Background: a small two-phase hybrid stepper has a rotor of two toothed packs, one on each side of an axially magnetised ring 15 mm across.
- Each pack is 5.5 mm long.
- It sits on a plain shaft of 5.005 mm and must stay fast at 0.06 N m.
- It turns in a stator bore of 16.2 mm, whose teeth stand at 7.2° and are 0.4 of the pitch wide.
- The bearings and housings can let the rotor run 0.06 mm off the bore's centre; it must not touch.
- A full step is 1.8°.
- The teeth of one pack must stand half a pitch from those of the other, without measuring at assembly.
- Both packs should use the same piece.
- 3,000 packs a year.

Eleven sheets of 0.5 mm electrical steel make one pack, which comes to 33,000 sheets a year and pays for a compound die. It cuts bore, index holes and teeth in one stroke, so they stay in register.

Fifty teeth match the 7.2° pitch and give 360 / (4 × 50) = 1.8° a step. Once the rim is ground, the gaps are 0.62 mm wide at the mouth, 0.5 mm at the floor and 0.4 mm deep.

Two 1.5 mm holes, 5 mm from the centre, take the pins of the stacking jig. They stand a quarter pitch from a tooth gap. A pack turned over on the same pins is therefore half a pitch off, with no second die.

The finished rim is 16.06 mm across, an air gap of 0.07 mm. With 0.06 mm of run-off only 0.01 mm is left, so rim and bore are finished in the bonded pack. The finished 4.99 mm bore is 0.015 mm tight on the shaft. A die cut to these finished sizes would leave nothing to grind or hone. The sheet therefore has 0.05 mm more a side: the die cuts the rim at 16.16 mm and the bore at 4.89 mm, and the model shows it so.

The model, in CadQuery:

```python
"""Rotor lamination, as punched. The index holes stand a quarter pitch off a tooth gap, so a pack that is turned over on the same pins is offset by half a pitch."""

import cadquery as cq

SHEET_T = 0.5
STATOR_BORE = 16.2
TOOTH_GAP, TOOTH_FLOOR, TOOTH_H = 0.62, 0.5, 0.4  # width of a gap at its mouth and its floor; a tooth is 0.4 of the pitch
AIR_GAP = 0.07
ROTOR_D = STATOR_BORE - 2 * AIR_GAP
ROTOR_TEETH = 50
ROTOR_BORE = 4.99  # honed, 0.015 tight on the shaft
GRIND_STOCK = 0.05  # a side, on bore and rim, which are finished in the bonded pack
INDEX_D, INDEX_R = 1.5, 5  # two holes for the pins of the stacking jig and the press
TOOTH_ANGLE = 360 / ROTOR_TEETH
INDEX_HOLES = [(0, -INDEX_R), (0, INDEX_R)]


def tooth_gap(way, reach=TOOTH_H):
    """The corners of a gap between two teeth, about its mouth; it is sunk along x by way, and opens that far beyond the mouth."""
    mouth = TOOTH_GAP / 2 + reach * (TOOTH_GAP - TOOTH_FLOOR) / 2 / TOOTH_H
    return [(way * x, way * y) for x, y in ((-reach, -mouth), (TOOTH_H, -TOOTH_FLOOR / 2), (TOOTH_H, TOOTH_FLOOR / 2), (-reach, mouth))]


gap = cq.Workplane("XY").polyline(tooth_gap(-1)).close().extrude(SHEET_T).val()
gaps = (
    cq.Workplane("XY")
    .polarArray(ROTOR_D / 2, 90 + TOOTH_ANGLE / 4, 360, ROTOR_TEETH)  # their mouths lie on the ground rim
    .eachpoint(lambda loc: gap.moved(loc))
)

sheet = (
    cq.Workplane("XY")
    .circle(ROTOR_D / 2 + GRIND_STOCK)
    .circle(ROTOR_BORE / 2 - GRIND_STOCK)
    .pushPoints(INDEX_HOLES)
    .circle(INDEX_D / 2)
    .extrude(SHEET_T)
    .cut(gaps)
)

result = sheet
```
